One finger of a desktop robot arm's gripper sits on a servo horn and drives its partner through gear teeth. From its pivot, x runs along the shut finger. The horn's face is at z 0, 22 mm across, with eight M2 threads on a 16 mm circle, four of them for this finger, and a central screw head of 4.5 mm; a cover lies at z −8. The partner's pivot is at y −27, with teeth of module 1.5, 18 to the full circle. The two meet on the line y −13.5, with tips at x 115, and must hold cards as well as round things. The finger swings 15° open and 2.5° past shut, and a fixed post, 8 mm across, stands at x −16.5. The servo is limited to 0.55 N m, which one blocked finger may take alone. It is used indoors, and 20 are needed a year.

Gear and blade are one flat PLA print with solid teeth, so the layers lie in the plane of bending.

- The gear is 7.7 mm thick, 0.3 mm less than its room. With the partner blocked, a tooth carries 0.55 / 0.0135 = 41 N. With a form factor of 0.31 that is 41 / (7.7 × 1.5 × 0.31) = 11.5 MPa.
- Eleven teeth are cut. None faces the post, where the root circle, 11.6 mm in radius, passes with 0.9 mm to spare.
- The blade is 6 mm thick and tapers from about 7 mm wide at the gear to 2.4 mm at the tip. If it alone is blocked, 5 N at the tip gives 5 × 99 / 51 = 9.7 MPa at the root, which has a 2.5 mm fillet.
- The tip has a 2 mm flat for cards. Behind it a V, 1.3 mm deep, seats round things.
- The M2 screws grip 5.5 mm, and their heads are sunk below the gear's face to clear the cover.

The part in CadQuery (millimetres):

```python
"""Driven finger."""

import math
import cadquery as cq

HORN_CIRCLE = 16
M2_HOLE = 2.3
M2_HEAD = 4.2
M25_HEAD = 5.2
MODULE, TEETH, BACKLASH, GEAR_T = 1.5, 18, 0.2, 7.7
TOOTHED = [(60, 145), (195, 335)]  # degrees from the blade; the gap between clears the cover's post
GRIP_Y = MODULE * TEETH / 2
FINGER_L, FINGER_T, FINGER_ROOT, FINGER_TIP = 115, 6, (2.5, 10), 2.4
FINGER_LAND, NOTCH_AT, NOTCH_END, NOTCH_DEPTH = 2, 6, 12, 1.3  # from the tip: a flat for thin things, then a V that seats round ones
FINGER_SCREW_GRIP = 5.5


def gear_tooth():
    """One involute tooth along +x, 20 degrees pressure angle."""
    pitch = MODULE * TEETH / 2
    base, tip, root = pitch * math.cos(math.radians(20)), pitch + MODULE, pitch - 1.25 * MODULE
    involute = lambda r: math.tan(math.acos(base / r)) - math.acos(base / r)
    half = lambda r: (math.pi * MODULE - BACKLASH) / (4 * pitch) + involute(pitch) - involute(r)
    flank = [(r * math.cos(half(r)), r * math.sin(half(r))) for r in (base + (tip - base) * k / 4 for k in range(5))]
    foot = ((root - 0.2) * math.cos(half(base)), (root - 0.2) * math.sin(half(base)))
    far_flank = [(x, -y) for x, y in reversed(flank)]
    return (
        cq.Workplane("XY")
        .moveTo(root - 0.5, 0)
        .lineTo(*foot)
        .lineTo(*flank[0])
        .spline(flank[1:], includeCurrent=True)
        .lineTo(*far_flank[0])
        .spline(far_flank[1:], includeCurrent=True)
        .lineTo(foot[0], -foot[1])
        .close()
        .extrude(-GEAR_T)
    )


def finger(side):
    """A gear with its blade, about its pivot; side is +1 for this finger, -1 for its partner. The blades meet at the tips."""
    inner, step, root = -side * (GRIP_Y - 0.05), 360 / TEETH, GRIP_Y - 1.25 * MODULE
    angles = [(k + (0.5 if side < 0 else 0)) * step for k in range(TEETH)]
    on_root = lambda e: abs(math.hypot(e.Center().x, e.Center().y) - root) < 0.01 and abs(e.Center().y) > 0.01

    gear = cq.Workplane("XY").circle(root).extrude(-GEAR_T)
    tooth = gear_tooth()
    for a in angles:
        if any(first < a < last for first, last in TOOTHED):
            gear = gear.union(tooth.rotate((0, 0, 0), (0, 0, 1), side * a))
    gear = gear.edges("|Z").filter(on_root).fillet(0.3 * MODULE)

    notch = [(FINGER_L - NOTCH_END, inner), (FINGER_L - NOTCH_AT, inner + side * NOTCH_DEPTH), (FINGER_L - FINGER_LAND, inner)]
    corners = [(0, side * FINGER_ROOT[0]), *notch, (FINGER_L, inner), (FINGER_L, inner + side * FINGER_TIP), (0, side * FINGER_ROOT[1])]
    # the disc is turned so that its seam lies inside the blade
    disc = cq.Workplane("XY").transformed(rotate=(0, 0, side * 20)).circle(root).extrude(-FINGER_T)
    blade = disc.union(cq.Workplane("XY").polyline(corners).close().extrude(-FINGER_T))
    blade = blade.edges("|Z").filter(on_root).sort(lambda e: e.Center().x)[-1].fillet(2.5)

    return gear.union(blade)


driven = (
    finger(1)
    .faces("<Z")
    .workplane(origin=(0, 0, 0))
    .polarArray(HORN_CIRCLE / 2, 0, 360, 4)
    .cboreHole(M2_HOLE, M2_HEAD, GEAR_T - FINGER_SCREW_GRIP)
    .faces("<Z")
    .workplane(origin=(0, 0, 0))
    .hole(M25_HEAD)
)

result = driven
```
